This wheel guides the rubber track at the front lower corner of a crawler sprayer. The track runs on two rubber tyres of 134 mm bore and 24 mm width, centred 56 mm either side of the track's middle. Between them pass two rows of track lugs, reaching out to 40 mm from the middle and standing 22 mm inward from the 146 mm running diameter.

The wheel turns on a fixed axle through two sealed ball bearings, each between 52 and 64 mm from the middle: 47 mm outside diameter inboard, 42 mm outboard. The axle between them is up to 25 mm thick. A 68 mm cap closes the outboard end at 64 mm, with four M5 screws on a 54 mm circle.

Count on 6 kN radially: 3.4 from one side's weight and 2.6 from the track's pull. Mud, water and stones are normal. Keep it light. Yearly need is 40.

Two rims have to straddle the lugs, so the wheel is a spool. At 40 a year a casting pattern doesn't pay, and I turn it in one piece from 6061-T6 bar, which keeps the mass down.

The rims are 134 mm across and run from 43 to 70 mm either side of the middle. That leaves 3 mm beside the lugs and supports the whole width of each tyre. The waist between them is 56 mm in diameter. The lugs reach in to 51 mm radius and the waist is at 28, so there is 23 mm for mud to fall out.

Each tyre's centre is at 56 mm and its bearing's at 58. The 6 kN therefore goes almost straight through the solid end into the bearing, and the waist hardly bends.

The bearing seats are 12 mm deep, bored for a press fit from both ends, with a 36 mm bore between them whose steps locate the outer rings. The outboard face is recessed 6 mm inside the rim, which partly shelters the cap, and has four M5 threads.

CAD program (FreeCAD, mm):

```python
"""Front wheel."""

import math
import FreeCAD as App
import Part
from FreeCAD import Vector

PITCH = {3: 0.5, 4: 0.7, 5: 0.8, 6: 1, 8: 1.25, 10: 1.5, 12: 1.75, 16: 2}
FRONT_R = 73
TYRE = 6
SEAT_U = 64
CAP_R = 27
BEARINGS = {6002: (15, 32, 9), 6004: (20, 42, 12), 6005: (25, 47, 12), 6205: (25, 52, 15)}
SEAT = {size: (outside - 0.02) / 2 for size, (_, outside, _) in BEARINGS.items()}  # radius of a housing bore, N7


def polar(r, angle):
    return r * math.cos(math.radians(angle)), r * math.sin(math.radians(angle))


def ring_of(r, count, start=0):
    return [polar(r, start + 360 * k / count) for k in range(count)]


def holes(d, spots, start, end):
    direction = Vector(0, 0, math.copysign(1, end - start))
    return [Part.makeCylinder(d / 2, abs(end - start), Vector(x, y, start), direction) for x, y in spots]


def tapped(d, spots, mouth, depth):
    """Blind tapped holes, drilled two pitches deeper than their thread; a negative depth goes down."""
    return (holes(d, spots, mouth, mouth + depth)
            + holes(round(d - PITCH[d], 1), spots, mouth, mouth + depth + math.copysign(2 * PITCH[d], depth)))


def turned(profile):
    """Revolves corners (radius, height) about the Z axis."""
    points = [Vector(radius, 0, height) for radius, height in profile]
    face = Part.Face(Part.makePolygon(points + points[:1]))
    return face.revolve(Vector(0, 0, 0), Vector(0, 0, 1), 360)


r = FRONT_R
waist = 28
dish = 58

rim = r - TYRE
half = lambda seat: [(18, SEAT_U - 12), (seat, SEAT_U - 12), (seat, SEAT_U - 0.5), (seat + 0.5, SEAT_U), (dish - 2, SEAT_U), (dish, 70), (rim - 1, 70), (rim, 69), (rim, 43), (waist, 43)]
wheel = turned(half(SEAT[6004]) + [(radius, -u) for radius, u in half(SEAT[6005])[::-1]])
for hole in tapped(5, ring_of(CAP_R, 4, 45), SEAT_U, -9):
    wheel = wheel.cut(hole)

result = wheel
Part.show(result)
```
